- Joins two tines to a robot's wrist and leads vacuum to both.
- Datum: wrist axis and the part's underside; y points forward.
- Wrist: neck 64 mm across, entering 1.5 mm; four M5 threads on a 50.8 mm circle at 45°; 4 mm dowel at (25.4, 0). An 8 mm vacuum nose with an O-ring turns in the part, from z = 1.5 to 10.
- Tines: centred at x = ±130.5, 9 mm thick, 51 mm wide, rear ends at y = 24, undersides level with the part's. M4 screws at (±14.5, 34) and (0, 51) from each centre line, vacuum port at (−7.25, 43). Levelling screws may push a tine down 0.3 mm.
- Load: 2 kg at y = 350.
- Room: 185 mm each side, 65 mm behind the axis, 110 in front, 40 high.
- Vacuum: 60 to 80 kPa below atmosphere. Clean room.
- 150 a year.

The payload's 2 × 9.81 × 0.35 = 6.9 N m reaches the wrist as twist in this bar, and both tines must lie in one plane. So it is milled from 25 mm 6061 plate, with both tine seats cut in one set-up.

The seats are 9 mm deep, which brings the tines level with the underside and leaves 14 mm under the cover's recess for M4 threads. The bar is 312 mm long and tapers from a round of 54 mm radius behind the wrist to its ends. Pockets from above lighten it and leave a 4 mm floor.

The passage between the ports is 261 mm long, too long to drill well. It is milled as an open channel, 7 wide and 4 deep, under a recess for a bonded cover. Each port has a seat 1.45 mm deep for a 2 mm O-ring. That is 0.55 mm of squeeze, of which 0.25 remains when a tine is pushed down by 0.3.

The part in CadQuery (millimetres):

```python
"""Crossbar."""

import math
import cadquery as cq

LEAD_IN = 0.5
PILOT_PLAY, DOWEL_PLAY = 0.04, 0.02
LID_T = 2
NECK_D, NECK_RECESS, WRIST_PCD = 64, 1.5, 50.8
NOSE_D = 8
NOSE_L = 10
BAR_T = 25
BAR_HALF = 156
BAR_FRONT = 58
BAR_BACK = 4
BAR_ROUND = 54
BAR_KNEE = 38
SEAT_DEPTH = 9
TINE_X = 130.5
TINE_ROOT = 24
TINE_PAD_W = 51
TINE_SCREWS = [(-14.5, 34), (14.5, 34), (0, 51)]
PORT = (-7.25, 43)
PITCH = {3: 0.5, 4: 0.7, 5: 0.8, 6: 1.0}
CLEARANCE = {3: 3.4, 4: 4.5, 5: 5.5, 6: 6.6}
COUNTERBORE = {3: 6, 4: 8, 5: 10}
DRILL_POINT = 118


def level(z):
    return cq.Workplane("XY", origin=(0, 0, z))


def turned(profile):
    """The solid of a turned section, points (radius, z), about z."""
    return cq.Workplane("XZ").polyline(profile).close().revolve(360, (0, 0, 0), (0, 1, 0))


def blind(d, depth, drill, drill_depth):
    """A tapped or reamed hole, going up from z = 0, with its drilled end."""
    point = drill / 2 / math.tan(math.radians(DRILL_POINT / 2))
    return turned([
        (0, 0), (d / 2, 0), (d / 2, depth), (drill / 2, depth),
        (drill / 2, drill_depth), (0, drill_depth + point),
    ])


def tapped(d, depth):
    return blind(d, depth, d - PITCH[d], depth + 2.5 * PITCH[d])


def dowel_hole(d, depth):
    return blind(d + DOWEL_PLAY, depth, round(d + DOWEL_PLAY - 0.2, 1), depth + 1)


def bored(d, depth):
    """A flat-bottomed seat or pilot with its lead-in."""
    return turned([(0, 0), (d / 2 + LEAD_IN, 0), (d / 2, LEAD_IN), (d / 2, depth), (0, depth)])


HUB_DOWEL_R = WRIST_PCD / 2


def at_tines(points):
    return [(side * TINE_X + x, y) for side in (-1, 1) for x, y in points]


BAR_LID_EDGE, BAR_CHANNEL_DEPTH = 4, 4
BAR_LID_Z = BAR_T - LID_T
CHANNEL_Z = BAR_LID_Z - BAR_CHANNEL_DEPTH
PORT_D = 2.5
PORT_SEAT = (10, 1.45)

knee = -math.sqrt(BAR_ROUND**2 - BAR_KNEE**2)
seat_x, seat_y = TINE_X - TINE_PAD_W / 2 - 0.5, TINE_ROOT - 0.5
left, right = at_tines([PORT])

bar = (
    cq.Workplane("XY")
    .moveTo(BAR_HALF, BAR_FRONT)
    .lineTo(-BAR_HALF, BAR_FRONT)
    .lineTo(-BAR_HALF, BAR_BACK)
    .lineTo(-BAR_KNEE, knee)
    .threePointArc((0, -BAR_ROUND), (BAR_KNEE, knee))
    .lineTo(BAR_HALF, BAR_BACK)
    .close()
    .extrude(BAR_T)
    .edges("|Z").edges("<Y").fillet(3.2)  # the crease keeps the cutter's radius
)

lid = (
    bar.faces(">Z").edges().toPending()
    .offset2D(-BAR_LID_EDGE)
    .extrude(-LID_T, combine=False)
    .edges("|Z and (<X or >X)").fillet(9.5 - BAR_LID_EDGE)
)
bar = bar.cut(lid)

seat = (
    cq.Workplane("XY", origin=(seat_x, seat_y, 0))
    .box(200 - seat_x, 80 - seat_y, SEAT_DEPTH, centered=False)
    .edges("|Z and <X and <Y").fillet(4.2)
)
lightening = (
    level(4)
    .polyline([(34, 33), (34, -28), (97, -6), (97, 33)]).close()
    .extrude(BAR_T - 4)
    .edges("|Z").fillet(5.5)
)
for pocket in (seat, lightening):
    bar = bar.cut(pocket).cut(pocket.mirror("YZ"))

# vacuum passages, milled and covered as they are too long to drill
across = (
    level(CHANNEL_Z)
    .center((left[0] + right[0]) / 2, PORT[1])
    .slot2D(right[0] - left[0] + 7, 7)
    .extrude(BAR_T - CHANNEL_Z)
)
along = level(CHANNEL_Z).center(0, PORT[1] / 2).slot2D(PORT[1] + 7, 7, 90).extrude(BAR_T - CHANNEL_Z)
bar = bar.cut(across).cut(along)

# pilot, nose and dowel
bar = (
    bar.cut(bored(NECK_D + PILOT_PLAY, NECK_RECESS))
    .cut(bored(NOSE_D, NOSE_L).translate((0, 0, NECK_RECESS)))
    .cut(dowel_hole(4, 5).translate((HUB_DOWEL_R, 0, NECK_RECESS)))
)

# tines
for x, y in at_tines(TINE_SCREWS):
    bar = bar.cut(tapped(4, 8).translate((x, y, SEAT_DEPTH)))

# wrist, passage and ports
bar = (
    bar.copyWorkplane(level(BAR_LID_Z))
    .polarArray(WRIST_PCD / 2, 45, 360, 4)
    .cboreHole(CLEARANCE[5], COUNTERBORE[5], 11)
    .copyWorkplane(level(CHANNEL_Z))
    .pushPoints([(0, 0)])
    .hole(4)
    .copyWorkplane(level(CHANNEL_Z))
    .pushPoints([left, right])
    .hole(PORT_D)
    .copyWorkplane(level(SEAT_DEPTH))
    .pushPoints([left, right])
    .circle(PORT_SEAT[0] / 2)
    .cutBlind(PORT_SEAT[1])
)

result = bar
```
